- Each leg of a push handle stands on a folded bracket behind a cart, held by one M12 bolt from below. The bracket's web is only 5 mm thick. This piece backs it up from underneath.
- Datum: the bolt's axis.
- Ahead: the cart's rear plate, with its face 50 mm away.
- Behind: the bracket ends 26 mm away.
- Sideways: the web's flat underside is 50 mm wide, between the bends to the cheeks.
- Below: an M12 washer, 24 mm across and 2.5 mm thick. The 35 mm bolt must still reach 18 mm into the handle's foot above the web.
- Load: 150 N fore and aft, 739 mm above the web.
- Bracket and rear plate are 304 stainless, hosed daily.
- 800 a year.

The push makes 150 N x 739 mm = 111 N·m at the foot, and the bolt passes it into the web. A plate's stiffness goes with the cube of its thickness, so 8 mm under a 5 mm web is four times as stiff as the web and takes about four fifths of the local bending. The bolt still reaches 35 - 2.5 - 8 - 5 = 19.5 mm into the foot.

It is 304, like what it is welded to, laser-cut and tumbled. Its 70 mm length runs from the rear plate, where it is welded, to 20 mm behind the bolt. That stops 6 mm short of the bracket's end and leaves a ledge for the weld. At 48 mm wide it lies on the flat between the bends without riding up on them. The hole is 13.5 mm, which gives the M12 bolt room to find the foot.

The model, in FreeCAD:

```python
"""Handle pad.

The origin is midway along the bracket, 12 mm ahead of the bolt's axis, on the web's underside.
x points ahead, to the rear plate; z points down.
"""

import FreeCAD as App
import Part
from FreeCAD import Vector

BASE_X0 = -6
PLATE_T = 6
BRACKET_L = 76
HANDLE_PAD = (70, 48, 8)  # under the bracket's web
HANDLE_X = -62
FOOT_BOLT = 12
REAR_X = BASE_X0 - PLATE_T

BRACKET_HOLE = (HANDLE_X - REAR_X + BRACKET_L / 2, 0, FOOT_BOLT + 1.5)

length, w, t = HANDLE_PAD
front = BRACKET_L / 2
x, y, d = BRACKET_HOLE

pad = Part.makeBox(length, w, t, Vector(front - length, -w / 2, 0))
hole = Part.makeCylinder(d / 2, t + 2, Vector(x, y, -1))

result = pad.cut(hole)
Part.show(result)
```
